Design the upper half of a food valve's housing, through which the whole valve insert is lifted out once a year. With heights from the line's axis, its two ports join 63.5 x 60.3 mm pipe 125 mm from the valve axis, and a seat ring below has a 45° bevel starting at 106 mm diameter and height -30; above, the insert's 150 mm flange lands at +47.7 with four 9 mm holes on a 132 mm circle, at 45° to the line, and its 81.9 mm bearing collar reaches down to +42, where it clamps a shaft seal 6 mm high, 70 mm outside, with a 74 x 2.5 mm foot. The 62 mm balancer in that seal has its lower edge at +29.7, rises 6 mm for rinsing and must not leave the seal; the room holds 10 bar at up to 120 °C, the insert pulls upward with 3850 N at most, and we build 1,800 a year.

The insert's seal decides the shape of this room. If the seal lay flush with a flat ceiling 30 mm above the axis, the balancer would leave its lip during the 6 mm lift. So the ceiling rises in a cone, from 96 mm across to the 70 mm pocket at +36. The lifted balancer then stops at +35.7, still at the seal's face.

Ball, port stubs and flange are one investment casting in 316L, turned and bored inside. The ball's wall is 3 mm and the stubs' 1.6, where 10 bar gives 1 × 60.3 / (2 × 1.6) = 19 N/mm² of hoop stress.

A short taper leads the seal into its pocket as the insert comes down. The 82 mm recess above centres the bearing collar. It is cut after the globe is welded to the seat ring, so that it lines up with the seat.

The flange is 8 mm thick and tapped M8 right through. Each of the four screws holds 3850 / 4 = 960 N.

CAD program (build123d, mm):

```python
"""Upper globe."""

from math import cos, radians, sin
from build123d import *

PITCH = 250
TUBE_D, TUBE_BORE = 63.5, 60.3  # ISO 2037
LOWER_LINE_Z, LINE_SPACING = 131, 85.3
UPPER_LINE_Z = LOWER_LINE_Z + LINE_SPACING
SEAT_LIFT = 6
EDGE, LEAD = 0.5, 1.5  # broken edge, lead-in
BROKEN = -EDGE  # the chamfered corner of a half section
DIAGONAL = (45, 135, 225, 315)
M8 = 8
GLOBE_R, GLOBE_WALL, ROOM_FILLET = 65, 3, 4
GLOBE_HALF, ROOM_HALF = 32.7, 30  # from a line's axis to the globe's rim, and to the floor of its room, which drains into the ports
MOUTH_D, STUB_END, STUB_BORED, STUB_BLEND = 106, PITCH / 2, 76, 6  # the port stubs of two valves meet half way, 50 clear of the flanges
GLOBE_NECK_D = 107
CEILING_Z = UPPER_LINE_Z + ROOM_HALF
VAULT_D, VAULT_Z = 96, CEILING_Z + SEAT_LIFT  # the ceiling rises to the upper shaft seal, which the balancer doesn't leave in a seat lift
FLANGE_D, FLANGE_T, FLANGE_Z, FLANGE_CIRCLE = 150, 8, 264, 132
SHAFT_SEAL_D = 70
SHAFT_SEAL_H = 6
SEAL_FOOT_H = 2.5
FOOT_GROOVE_D = 75
POCKET_LEAD = 0.8
POCKET_LEAD_H = 2
BEARING_COLLAR_D = 82
BEARING_Z = VAULT_Z + SHAFT_SEAL_H


def outline(points, datum=0, plane=Plane.XZ):
    """A half section through (radius, height), with the height datum at its origin. A third size rounds that corner or, if negative, chamfers it."""
    with BuildSketch(plane) as sketch:
        with BuildLine():
            Polyline([(p[0], p[1] - datum) for p in points], close=True)
        make_face()
        for r, z, size in (p for p in points if len(p) == 3):
            corner = sketch.vertices().sort_by_distance((r, z - datum, 0))[0]
            if size > 0:
                fillet(corner, size)
            else:
                chamfer(corner, -size)
    return sketch.sketch


def polar(r, angle, z=0):
    return Vector(r * cos(radians(angle)), r * sin(radians(angle)), z)


def facing(point, angle):
    """An upright plane through the point that looks outward at the angle; its y runs up."""
    return Plane(point, x_dir=polar(1, angle + 90), z_dir=polar(1, angle))


def ball_and_stubs(line_angle):
    """The outside of a globe, turned about its line: the ball, which blends into two port stubs."""
    line = Axis((0, 0, 0), polar(1, line_angle))
    with BuildPart() as part:
        with BuildSketch(Plane.XY.rotated((0, 0, line_angle))) as half:
            Circle(GLOBE_R)
            Rectangle(2 * STUB_END, TUBE_D)
            fillet(half.vertices().sort_by_distance((0, 0, 0))[:4], STUB_BLEND)
            split(bisect_by=Plane.XZ)
        revolve(axis=line)
    return part.part


def globe(line_angle, mouth):
    """A ball with two port stubs, open toward the seat ring: upward (mouth 1) or downward (-1). Its bevel butts on the ring's, flush with the room."""
    rim, floor, seat = mouth * GLOBE_HALF, mouth * ROOM_HALF, MOUTH_D / 2
    with BuildPart() as part:
        add(ball_and_stubs(line_angle))
        split(bisect_by=Plane((0, 0, rim), z_dir=(0, 0, -mouth)))
        with BuildSketch(Plane.XZ.rotated((0, 0, line_angle + 90))) as room:
            Circle(GLOBE_R - GLOBE_WALL)
            with Locations((GLOBE_R / 2, 0)):
                Rectangle(GLOBE_R, 2 * ROOM_HALF, mode=Mode.INTERSECT)
            fillet([room.vertices().sort_by_distance((seat, z, 0))[0] for z in (-floor, floor)], ROOM_FILLET)
        revolve(mode=Mode.SUBTRACT)
        revolve(outline([(0, 0), (seat, 0), (seat, floor), (seat + GLOBE_HALF - ROOM_HALF, rim), (0, rim)]), mode=Mode.SUBTRACT)
        with Locations([facing(polar(STUB_END, a), a) for a in (line_angle, line_angle + 180)]):
            Hole(TUBE_BORE / 2, STUB_BORED)
    return part.part


# The shaft seal comes down on the balancer, and a cone leads it into its pocket
datum, under, pocket, ledge = UPPER_LINE_Z, FLANGE_Z - FLANGE_T, SHAFT_SEAL_D / 2, BEARING_Z - SEAL_FOOT_H
with BuildPart() as part:
    add(globe(90, -1))
    split(bisect_by=Plane.XY.offset(under - datum), keep=Keep.BOTTOM)
    revolve(outline([
        (0, CEILING_Z + 1), (GLOBE_NECK_D / 2, CEILING_Z + 1), (GLOBE_NECK_D / 2, under, 2), (FLANGE_D / 2, under, 1),
        (FLANGE_D / 2, FLANGE_Z, BROKEN), (0, FLANGE_Z)], datum))
    revolve(outline([
        (0, CEILING_Z), (VAULT_D / 2, CEILING_Z), (pocket, VAULT_Z), (pocket, ledge - POCKET_LEAD_H), (pocket + POCKET_LEAD, ledge), (FOOT_GROOVE_D / 2, ledge),
        (FOOT_GROOVE_D / 2, BEARING_Z, BROKEN), (BEARING_COLLAR_D / 2, BEARING_Z), (BEARING_COLLAR_D / 2, FLANGE_Z - LEAD),
        (BEARING_COLLAR_D / 2 + EDGE, FLANGE_Z), (0, FLANGE_Z)], datum), mode=Mode.SUBTRACT)
    with Locations([polar(FLANGE_CIRCLE / 2, a, FLANGE_Z - datum) for a in DIAGONAL]):
        Hole(M8 / 2, FLANGE_T)

result = part.part
```
